- Lower clamp plate of a disc plough's leg. It also sets the disc's angle to the travel.
- It lies under a 101.6 mm square toolbar with 12 mm corner radii. An upper plate will copy its bolt pattern.
- Four M16 bolts, about 22 kN each, must clamp the tube and block turning.
- Angles wanted: 40 degrees as delivered, and 5 and 10 degrees to either side.
- Two upright cheeks, each 12.7 mm thick with inner faces 67.8 mm apart, are welded beneath at 40 degrees to the toolbar. Each has a locating tab 40 mm long and 10 mm high.
- Room along the toolbar: 263 mm, at the 40 degree setting.
- 600 a year, for left and right legs alike.

The bolts must stay close beside the tube at every angle. I put the main holes 60.3 mm from the tube's axis, which leaves 1.5 mm beside each shank. For another angle, the bolts use the two corner holes at one end, and two spare ones towards the other end that lie along the turned tube. At 10 degrees 0.6 mm remains. That makes 13 holes of 17 mm.

The spare holes lie up to 86 mm off the axis near the middle. So the plate bulges from 144 mm wide at its ends to 220 mm, and is 260 mm long.

Bolts beyond the tube's edges bend the plate: 44 kN × 21.5 mm over about 217 mm of sound width. In 12.7 mm S355 that is about 160 MPa.

Two slots, 40.5 × 13.2 mm, set the cheeks at 40 degrees for welding. The tabs end 2.7 mm below the top face, clear of the toolbar. The plate is laser-cut, and turned over it serves the other leg.

The model, in FreeCAD:

```python
"""Index plate."""

import FreeCAD as App
import Part
from FreeCAD import Vector
from math import cos, radians, sin

THICK = 12.7
HOLE_M16 = 17
BAR = 101.6
CLAMP_CORNER = 10
LEG_PLATE = (260, 144, 220)  # length, width at the ends, width at the middle
LEG_BOLT_X, LEG_BOLT_INSET, LEG_BOLT_Y = 103, 45, BAR / 2 + 9.5
INDEX_STEPS = [(5, 178, 173), (10, 149, 206)]  # turn, and reach to the front and rear spare hole
DISC_ANGLE = 40
TAB, TAB_PLAY = (40, 10), 0.25  # sets each cheek in a slot of the index plate, under the toolbar
ARM_WIDTH = 67
ARM_PLAY = 0.4
CHEEK_Y = ARM_WIDTH / 2 + ARM_PLAY
LEG_BOLTS = [(-LEG_BOLT_X, -LEG_BOLT_Y), (LEG_BOLT_X, -LEG_BOLT_Y), (-LEG_BOLT_X, LEG_BOLT_Y), (LEG_BOLT_INSET, LEG_BOLT_Y)]


def leg_holes():
    """Each other disc angle keeps the two holes at one end and takes two spare ones at the other."""
    holes = [*LEG_BOLTS, (LEG_BOLT_X, LEG_BOLT_Y)]
    for end in (1, -1):
        for turn, front, rear in INDEX_STEPS:
            for y, reach in ((-LEG_BOLT_Y, front), (LEG_BOLT_Y, rear)):
                holes.append((end * (LEG_BOLT_X - reach * cos(radians(turn))), y - reach * sin(radians(turn))))
    return holes


def make_top_plate():
    x, y, crown = (size / 2 for size in LEG_PLATE)
    outline = Part.Wire([
        Part.Arc(Vector(-x, -y, 0), Vector(0, -crown, 0), Vector(x, -y, 0)).toShape(),
        Part.LineSegment(Vector(x, -y, 0), Vector(x, y, 0)).toShape(),
        Part.Arc(Vector(x, y, 0), Vector(0, crown, 0), Vector(-x, y, 0)).toShape(),
        Part.LineSegment(Vector(-x, y, 0), Vector(-x, -y, 0)).toShape(),
    ])
    plate = Part.Face(outline).extrude(Vector(0, 0, THICK))
    corners = [e for e in plate.Edges if abs(e.Vertexes[0].Z - e.Vertexes[-1].Z) > THICK / 2]
    plate = plate.makeFillet(CLAMP_CORNER, corners)
    return plate.cut([Part.makeCylinder(HOLE_M16 / 2, THICK, Vector(hx, hy, 0)) for hx, hy in leg_holes()])


slot_length, slot_width = TAB[0] + 2 * TAB_PLAY, THICK + 2 * TAB_PLAY
slots = []
for side in (-1, 1):
    slot_y = side * (CHEEK_Y + THICK / 2)
    slot = Part.makeBox(slot_length, slot_width, THICK, Vector(-slot_length / 2, slot_y - slot_width / 2, 0))
    slot.rotate(Vector(0, 0, 0), Vector(0, 0, 1), DISC_ANGLE)
    slots.append(slot)

result = make_top_plate().cut(slots)
Part.show(result)
```
